A gas cabinet is kept under suction through a flexible exhaust hose of 150 mm bore, which pushes onto a spigot in the middle of the cabinet's roof and is held by a band clamp. The roof is 1.2 mm painted steel sheet, and its opening is cut to suit the spigot. The joint must be tight all round, since leaking process gas has to leave by this way alone; the spigot carries only the hose's end, there is open space above it, and the workshop builds 20 cabinets a year.

A hose of 150 mm bore asks for a 150 mm outside diameter. Duct tube is named by its bore, so a 150 mm tube with a 1.5 mm wall measures 153 mm outside, which is too big for the hose. The collar is therefore rolled from a strip of 1.5 mm S235 sheet, 466.5 mm long and 40 mm wide. Its butt seam is welded over the whole height, to be tight, and ground flush outside, where the hose seats.

It stands 40 mm high, which leaves room for a band clamp with hose on both sides of it. The wall is 1.5 mm, close to the roof's 1.2 mm, so both edges heat alike when the collar is welded on all round. That weld makes the joint tight without a gasket. The 147 mm bore leaves 0.017 m² for the air.

Collar and roof are the same kind of steel and are powder coated together after welding.

CAD program (CadQuery, mm):

```python
"""Exhaust collar."""

import cadquery as cq

SKIN = 1.5
COLLAR_D = 150
COLLAR_H = 40


def make_exhaust_collar():
    return (
        cq.Workplane("XY")
        .circle(COLLAR_D / 2)
        .circle(COLLAR_D / 2 - SKIN)
        .extrude(COLLAR_H)
    )


result = make_exhaust_collar()
```
